Magnetic rods enter the wells of two deep-well plates in a bench instrument; this part seats the plates under them. x from the middle, y from the housing's front, z from the chamber floor, in mm.
- Plates: 127.76 x 85.48, corner radius 1.6 or more, foot flange 2.4 high. Centres x ±70, y 84; underside z 2.5; at most 0.4 play a side.
- Heater gaskets below reach 57.5 in x from each plate's centre.
- Four ball plungers a plate (body 5 x 7, ball 4) bear on the flange's ends at 40° and hold it down.
- M3 screws from above into posts at x 0 and ±140.5, y 34.5 and 125. At assembly the part is shifted up to 0.2 to suit the rods.
- While loading, sleeves hang 21.5 above a seated plate.
- Hands press with 50 N. 70% ethanol and UVC.
- The user must see where well A1 belongs.
- 300 a year.

Both nests must agree with one set of rods, so they are milled in one set-up from a single piece of 6061, then anodised against wear and wiping.

A nest is 128.4 x 86.2 mm, which gives a plate 0.32 and 0.36 mm of play a side. Bores of 6 mm relieve the corners, since the radius of a cutter would hold up a plate with tight corners. The plates' ends rest on ledges 5 mm wide, which stay 1.7 mm clear of the gaskets.

The walls rise 14 mm above the ledges. A plate lifted out over them still has 21.5 − 14 = 7.5 mm under the sleeves. A 0.8 mm chamfer leads it in.

The plungers' seats are 7.5 mm deep, but the bar between the nests is only 11.6 mm wide. They are therefore staggered by 8 mm and pass each other with 3 mm of metal between. Screw holes of 3.4 mm allow the 0.2 mm shift. The front is open between three posts, and a sunk dot marks A1.

CAD program (CadQuery, mm):

```python
"""Locator. x and y as in the brief; z 0 lies 102 below the chamber floor, which is at DECK."""

import math
import cadquery as cq

DECK = 102
PLATE_Z = 104.5
PLATE_FLANGE = 2.4
NEST_L, NEST_W, NEST_X, NEST_Y, LOCATOR_H, LEDGE = 128.4, 86.2, (-70, 70), 84, 16.5, 5
PLUNGER_L = 7
BALL_D = 4
BALL_ANGLE = 40
PLUNGER_SEAT, PITCH = 4.98, 9
RELIEF_D = 6
NEST_R = 3.2
LEAD_IN_R = 1.2
POSTS = [(x, y) for x in (-140.5, 0, 140.5) for y in (34.5, 125)]
SCREW_D = 3
CLEARANCE = 3.4

top = DECK + LOCATOR_H
nests = [(x, NEST_Y) for x in NEST_X]

# open in front, between the posts
openings = (
    cq.Workplane("XY", origin=(0, -15, DECK))
    .pushPoints(nests)
    .box(NEST_L - 2 * LEDGE, NEST_W + 30, LOCATOR_H, centered=(True, True, False))
    .edges("|Z")
    .fillet(NEST_R)
)

# ledges under the plates' ends
pockets = (
    cq.Workplane("XY", origin=(0, 0, PLATE_Z))
    .pushPoints(nests)
    .box(NEST_L, NEST_W, LOCATOR_H, centered=(True, True, False))
    .edges("|Z")
    .fillet(LEAD_IN_R)
)

body = (
    cq.Workplane("XY", origin=(-147, 28, DECK))
    .box(294, 107, LOCATOR_H, centered=False)
    .cut(openings)
    .edges("|Z and (<Y or >Y)")
    .fillet(2)
    .cut(pockets)
    .faces(">Z")
    .edges()
    .chamfer(0.8)  # lead-in
)

reliefs = (
    cq.Workplane("XY", origin=(0, 0, PLATE_Z))
    .pushPoints([
        (x + sx * (NEST_L - 2.8) / 2, NEST_Y + sy * (NEST_W - 5) / 2)
        for x in NEST_X for sx in (-1, 1) for sy in (-1, 1)
    ])
    .circle(RELIEF_D / 2)
    .extrude(top - PLATE_Z)
)
body = body.cut(reliefs)

plunger_z = PLATE_Z + PLATE_FLANGE + BALL_D / 2 * math.sin(math.radians(BALL_ANGLE))
for x in NEST_X:
    for s in (-1, 1):
        plungers = (
            cq.Workplane("YZ", origin=(x + s * NEST_L / 2, 0, 0))
            .pushPoints([(NEST_Y + y + 4 * s, plunger_z) for y in (-25, 25)])  # staggered, so that they pass each other in the middle bar
            .circle(PLUNGER_SEAT / 2)
            .extrude(s * (PLUNGER_L + 0.5))
        )
        body = body.cut(plungers)

dots = (
    cq.Workplane("XY", origin=(0, 0, top))
    .pushPoints([(x - 5.5 * PITCH, 131) for x in NEST_X])
    .circle(2.5 / 2)
    .extrude(-0.5)
)
body = body.cut(dots)  # a dot marks A1

result = (
    body.copyWorkplane(cq.Workplane("XY", origin=(0, 0, top)))
    .pushPoints(POSTS)
    .cboreHole(CLEARANCE, 1.5 * SCREW_D + 2, 4.5)  # tightened with a gauge plate in each nest and the rods lowered into it
)
```
